This is the terminal at which two parallel transformer coils and one outgoing lead meet, on an insulating board inside a voltage stabiliser.
- The board is 5 mm thick, with a 5.5 hole. In front, a pocket 2 deep and 8.2 high must keep the stud from turning.
- Behind the board, a washer of 1.2 and an M5 nut of 4.7 lock the stud in place.
- In front, a copper link 1.5 thick must seat on metal, 4 in front of the board's face. On it lie a cable lug of 0.8, a 1.2 washer and another M5 nut of 4.7.
- The pressure on link and lug must not pass through the board, which shrinks with age and heat.
- A guard stands 18 in front of the board.
- The joint passes up to 32 A, next to coils that may reach 120 °C.
- Six in each unit, 18,000 a year.

Two clamped joints meet here, and they must not depend on each other. A hexagon between two M5 threads separates them: the rear nut pulls it into the board, and the front nut presses link and lug onto its metal face. If the laminate shrinks, the electrical joint keeps its pressure.

The stud is turned from 8 mm hexagon bar in C360 brass, which cuts freely and does not rust. The bar's own flats fit the 8.2 pocket, so they need no machining. The hexagon is 6 high: 2 in the pocket and 4 in front of the board.

Both ends are 11 long. In front, link, lug, washer and nut take 1.5 + 0.8 + 1.2 + 4.7 = 8.2. Behind, 3 of board, washer and nut take 8.9. The front tip ends 15 from the board, 3 short of the guard. As both ends are alike, the stud can't be fitted the wrong way round.

A relief 1.3 long at each shoulder lets the thread run out. It lies within the link in front and within the laminate behind, so neither nut reaches it.

CAD program (build123d, mm):

```python
"""Tap stud. M5. It is locked in the tap board from behind, so that no contact is clamped through the laminate.
Origin: under the hexagon, on the floor of the board's pocket, 2 behind the board's face; z points to the front."""

from build123d import *

RELIEF = {5: (3.8, 1.3), 6: (4.6, 1.5)}  # of a thread at a shoulder: diameter, length
STUD_COLLAR = 6
STUD_CHAMFER = 0.7
TAP_STUD_AF, TAP_STUD_END = 8, 11
ON = (Align.CENTER, Align.CENTER, Align.MIN)
CUT = Mode.SUBTRACT
d = 5
across = TAP_STUD_AF
below = TAP_STUD_END
above = TAP_STUD_END

relief_d, relief_l = RELIEF[d]
with BuildPart() as stud:
    with Locations((0, 0, -below)):
        Cylinder(d / 2, below + STUD_COLLAR + above, align=ON)
    chamfer(stud.edges().filter_by(GeomType.CIRCLE), STUD_CHAMFER)
    with BuildSketch(Plane.XY.offset(-relief_l), Plane.XY.offset(STUD_COLLAR)):
        Circle(d / 2)
        Circle(relief_d / 2, mode=CUT)
    extrude(amount=relief_l, mode=CUT)
    with BuildSketch():
        RegularPolygon(across / 2, 6, major_radius=False)
    extrude(amount=STUD_COLLAR)

result = stud.part
```
